A stabilised camera hangs on a drone by three motors in series. This arm joins the roll motor to the tilt motor. 150 a year.

Datum: roll motor's axis at its front face; forward is −y, z up, mm.

- Tilt motor: its back face at x −46.5, its axis across at y −55, z 0.
- Both motors: 25 in diameter, 6 mm hollow shaft, M2 threads on a 17 mm circle.
- Covers astride the arm leave a slot 12.4 wide at the tilt motor and 12.2 at the roll motor. The arm's flanks, 12 apart, also meet the roll stops at 45°.
- The camera, a ball of 68 diameter centred at (0, −55, 0), turns freely; its snout reaches 40.
- Two looms, 1.5 in diameter, run hidden from shaft to shaft and stay replaceable.
- Load: 3 N at the camera's centre, in a 2 g gust.
- It must not flex or rattle.

The load is tiny: 3 N × 55 mm = 0.17 N m. Stiffness and room for the looms decide the shape, so I mill one band from 6061, with no joints to work loose.

It is 12 mm high, as covers and stops require, and 7 mm thick. Two bends with a 14 mm centre-line radius take the band round the ball, about 50 mm from its centre at the diagonal.

A groove in the underside, 4 mm wide and 4.4 deep, holds the looms; a strip 0.8 mm thick can close it and still leave 3.6. At each end a deeper pocket lets them turn into the hollow shaft.

Each motor is held by two countersunk M2 screws along the band, one on each side of the shaft. The ends run 11.5 mm past the axes to enclose them. Paint finishes it.

The model, in CadQuery:

```python
"""Roll arm."""

import math
import cadquery as cq


def sin(angle):
    return math.sin(math.radians(angle))


def cos(angle):
    return math.cos(math.radians(angle))


def polar(radius, *angles):
    return [(radius * cos(a), radius * sin(a)) for a in angles]


CLEAR = {2: 2.2, 2.5: 2.7, 3: 3.4, 4: 4.5}
SINK = {2: 4.5, 3: 6.72}  # ISO 10642 heads
BALL_Y = -97
AXIS_MOTOR = dict(d=25, h=12)
MOTOR_BORE, MOTOR_SCREW_R = 6, 8.5  # hollow shafts; four M2 in each face
MOTOR_SCREWS = polar(MOTOR_SCREW_R, 0, 90, 180, 270)
ROLL_Y = -42
TILT_X = -34.5
BAND_W, BAND_T, BAND_BEND_R, BAND_EDGE_R, BAND_END = 12, 7, 14, 1, 11.5  # the arm is a band, screwed straight to both motors
LOOM_WAY = 4
LOOM_WAY_DEPTH = 4.4
LOOM_POCKET_L = 4
LOOM_POCKET_DEPTH = 7.5
BAND_BEHIND = AXIS_MOTOR["h"] + BAND_T / 2
ROLL_PATH = ((0, -BAND_T / 2), (-24, -BAND_T / 2), (TILT_X - BAND_BEHIND, -29), (TILT_X - BAND_BEHIND, BALL_Y - ROLL_Y))


def band_line(path, beyond=0):
    """A gimbal arm's centre line, which may run on past the motors' axes."""
    first, last = (
        cq.Vector(*end) + (cq.Vector(*end) - cq.Vector(*near)).normalized() * beyond
        for end, near in ((path[0], path[1]), (path[-1], path[-2]))
    )
    points = [first, *(cq.Vector(*p) for p in path[1:-1]), last]
    return cq.Wire.makePolygon(points).fillet(BAND_BEND_R)


def band_start(line):
    """The plane across the band at the start of its line; x runs along the band's width."""
    return cq.Plane(origin=line.startPoint(), xDir=(0, 0, 1), normal=line.tangentAt(0))


def band_backs(path):
    """At each motor's axis, the face that is turned away from the motor; x runs along the arm, toward its middle."""
    side = math.copysign(1, path[-1][0])
    return [
        cq.Plane(origin=cq.Vector(*end) + cq.Vector(*out) * (BAND_T / 2), xDir=along, normal=out)
        for end, along, out in ((path[0], (side, 0, 0), (0, -1, 0)), (path[-1], (0, 1, 0), (side, 0, 0)))
    ]


def band_pockets(path):
    """Where the looms turn from the groove into a motor's shaft."""
    pockets = cq.Workplane("XY")
    for end, back in zip((path[0], path[-1]), band_backs(path)):
        middle = cq.Vector(*end, -BAND_W / 2) + back.xDir * (LOOM_POCKET_L / 2)
        pocket = (
            cq.Workplane(cq.Plane(origin=middle, xDir=back.xDir, normal=(0, 0, 1)))
            .slot2D(LOOM_POCKET_L + LOOM_WAY, LOOM_WAY)
            .extrude(LOOM_POCKET_DEPTH)
        )
        pockets = pockets.add(pocket)
    return pockets.combine()


def band_groove(path, wide=LOOM_WAY):
    line = band_line(path)
    return (
        cq.Workplane(band_start(line))
        .center((LOOM_WAY_DEPTH - BAND_W) / 2, 0)
        .rect(LOOM_WAY_DEPTH, wide)
        .sweep(line)
    )


path = ROLL_PATH

line = band_line(path, BAND_END)
profile = cq.Sketch().rect(BAND_W, BAND_T).vertices().fillet(BAND_EDGE_R)
band = (
    cq.Workplane(band_start(line))
    .placeSketch(profile)
    .sweep(line)
    .cut(band_groove(path))
    .cut(band_pockets(path))
)
for back in band_backs(path):
    band = (
        band.copyWorkplane(cq.Workplane(back))
        .pushPoints([(0, 0)])
        .hole(MOTOR_BORE, BAND_T)
        .copyWorkplane(cq.Workplane(back))
        .pushPoints(MOTOR_SCREWS[0::2])
        .cskHole(CLEAR[2], SINK[2], 90, depth=BAND_T + 1)
    )

result = band
```
